On top of a robot's flat screen housing sits a signal light that people should see from in front, behind and above. This part covers it. The housing is 36 mm thick, and the middle of its top edge is the datum. At the rear this edge is rounded to a radius of 14 mm. White LEDs shine out through a window of 28 × 20 mm in the rear face, centred 33 mm below the edge.

The housing's front half has a gap in its top edge, 66 mm wide and 15.5 mm deep, which this part must cover but for a narrow seam. That half is pulled off forward in service while this part stays on the rear half. It gets wiped with a cloth and brushed by sleeves. The robots are built at 1,000 a year.

The light must show on three sides, so the lens is a saddle: one piece that runs up the rear face, over the top edge and a little way down the front. It is white opal acrylic, which passes about half the light, scatters it and moulds to a clean surface.

With a clear lens the light would show only behind: what enters a clear wall through one face leaves through the parallel face opposite, so the top and the front would stay dark. Opal spreads the light where it falls but carries little of it round the bend, so the top and the front leg need LEDs of their own. The designer of the LED board is asked for a row of white 120° LEDs on its forward side, 25 mm below the housing's top edge and at most 20 mm apart. Through the 66 × 15.5 mm gap they light the front leg and the front 15 mm of the top from behind; without them both stay dark.

The rear leg reaches 51 mm below the edge and covers the LED window with room for glue round it. The front leg is only 15 mm long and about 63 mm wide. It stands in front of the gap in the front half, 1 to 2.5 mm narrower at each side, and so lets that half come away forward.

The wall is 3 mm. The saddle slides on from above, so its inside opens from 36.0 mm at the top to 36.3 mm at the end of the front leg. The same taper frees it from the mould. It is bonded to the rear half, and no screws show in the lit area. The gate sits on the lower rim, away from the top. The edges stand 3 mm proud of the housing, where square ones would catch cloths and sleeves: the outer ones are rounded to 1 mm. On the rims the mould parts where this round begins.

The part in CadQuery (millimetres):

```python
"""Beacon lens.

x runs across the housing, y up and z forward. The datum, the middle of the housing's top edge, lies at y = 181; the housing reaches from z = -32 at the rear to z = 4 at the front.
"""

import cadquery as cq

WALL = 3  # white opal acrylic
EDGE_R = 1  # lets cloths and sleeves slide over the outer edges
HEAD_FACE, HEAD_SEAM, HEAD_BACK, HEAD_TOP = 4, -12, -32, 181
BEACON_W = 62
BEACON_V = 148
BEACON_FRONT = 15
SADDLE_TOP = HEAD_TOP + 0.4


def saddle(grow=0.0):
    """The block the lens sits astride, offset outward by grow."""
    profile = (
        cq.Workplane("YZ")
        .polyline([
            (BEACON_V - 22, HEAD_BACK - 0.5),
            (SADDLE_TOP, HEAD_BACK + 0.1),
            (SADDLE_TOP, HEAD_FACE + 0.1),
            (BEACON_V - 22, HEAD_FACE + 0.7),
        ])
        .close()
    )
    if grow:
        profile = profile.offset2D(grow, "intersection")
    return (
        profile.extrude(50, both=True)
        .faces(">Y").edges("<Z").fillet(12 + grow)
        .faces(">Y").edges(">Z").fillet(7 + grow)
    )


# the tapering width, seen from the front
width = (
    cq.Workplane("XY", origin=(0, 0, -50))
    .polyline([
        (BEACON_W / 2 + 3.4, BEACON_V - 30),
        (BEACON_W / 2 - 0.8, HEAD_TOP + 10),
        (-BEACON_W / 2 + 0.8, HEAD_TOP + 10),
        (-BEACON_W / 2 - 3.4, BEACON_V - 30),
    ])
    .close()
    .extrude(70)
)

# the reach of the two legs: long at the rear, short at the front
reach = (
    cq.Workplane("YZ")
    .polyline([
        (BEACON_V - 18, -50),
        (200, -50),
        (200, 20),
        (HEAD_TOP - BEACON_FRONT, 20),
        (HEAD_TOP - BEACON_FRONT, HEAD_SEAM),
        (BEACON_V - 18, HEAD_SEAM),
    ])
    .close()
    .extrude(45, both=True)
)

lens = saddle(WALL).intersect(width).intersect(reach).cut(saddle())

# both rims with their corners, and the top's sides, whose round runs on down both legs
result = (
    lens.edges("|Z or <Z or >Z")
    .filter(lambda e: abs(e.Center().y - SADDLE_TOP) > 0.1)
    .fillet(EDGE_R)
)
```
